- Carries the thrust of a ball nut into the travelling bridge of a gantry welder.
- Datum: the screw's axis, and the face on which the nut's flange seats.
- Nut: body 58 mm in diameter, 56 mm long behind the flange; flange 92 mm with two flats 68 mm apart, lying level; four M8 screws on a 74 mm circle, 30 degrees above and below the horizontal.
- Bridge: a flat plate whose top is 35 mm below the axis. It will be drilled to suit and can be reached from underneath.
- Fixed cross tubes pass 60 mm above the axis.
- Thrust 1.6 kN continuous, 4.8 kN peak, both ways.
- 12 a year.

The thrust acts 35 mm above the plate, so the housing must resist tipping as well as sliding. I mill it from a solid 6061 block, 100 wide, 70 high and 56 long, as long as the nut's body. It is bored 58 mm right through, with a small lead-in, and its top stays 25 mm below the cross tubes.

Four M8 threads in the underside take screws from below the plate. They stand 40 mm either side of the axis, outside the bore. Along it they sit at 28 and 46 mm, because the flange's threads are drilled 22 mm deep from the front and would otherwise meet them.

At 4.8 kN the tipping moment is 167 N m. Taken about the rear edge, the front pair sees about 2.6 kN per screw, well below an M8's preload.

The model, in FreeCAD:

```python
"""X nut housing, drawn standing on the face for the nut's flange (z = 0), with the screw's axis along z; its underside, which sits on the bridge, faces -y."""

import math
import FreeCAD as App
import Part
from FreeCAD import Vector

UP = Vector(0, 0, 1)
BACK = Vector(0, 1, 0)
ORIGIN = Vector(0, 0, 0)


def pm(half, about=0):
    """Plus and minus."""
    return (about - half, about + half)


def circle(pcd, angles, z=0):
    return [Vector(pcd / 2 * math.cos(math.radians(a)), pcd / 2 * math.sin(math.radians(a)), z) for a in angles]


PITCH = {8: 1.25}
TAP_DRILL = {8: 6.8}
LEAD_IN = 0.5
X_NUT = (58, 56)
X_NUT_M, X_NUT_HOLES = 8, circle(74, (30, 150, 210, 330))
X_HOUSING = (100, 70, X_NUT[1])
X_HOUSING_SCREWS = [Vector(x, -35, z) for x in pm(40) for z in (28, 46)]


def drill(shape, d, depth, way, points):
    for p in points:
        shape = shape.cut(Part.makeCylinder(d / 2, depth, p, way))
    return shape


def tap(shape, m, depth, way, points):
    """Blind tapped holes, drilled three pitches deeper."""
    shape = drill(shape, m, depth, way, points)
    return drill(shape, TAP_DRILL[m], depth + math.ceil(3 * PITCH[m]), way, points)


def lead_in(shape, d, way, points):
    """Chamfers the mouths of bores."""
    for p in points:
        shape = shape.cut(Part.makeCone(d / 2 + LEAD_IN, d / 2, LEAD_IN, p, way))
    return shape


housing = Part.makeBox(*X_HOUSING, Vector(-X_HOUSING[0] / 2, -X_HOUSING[1] / 2, 0))
housing = drill(housing, X_NUT[0], X_HOUSING[2], UP, [ORIGIN])
housing = lead_in(housing, X_NUT[0], UP, [ORIGIN])
housing = tap(housing, X_NUT_M, 2 * X_NUT_M + 2, UP, X_NUT_HOLES)
housing = tap(housing, 8, 16, BACK, X_HOUSING_SCREWS)

result = housing
Part.show(result)
```
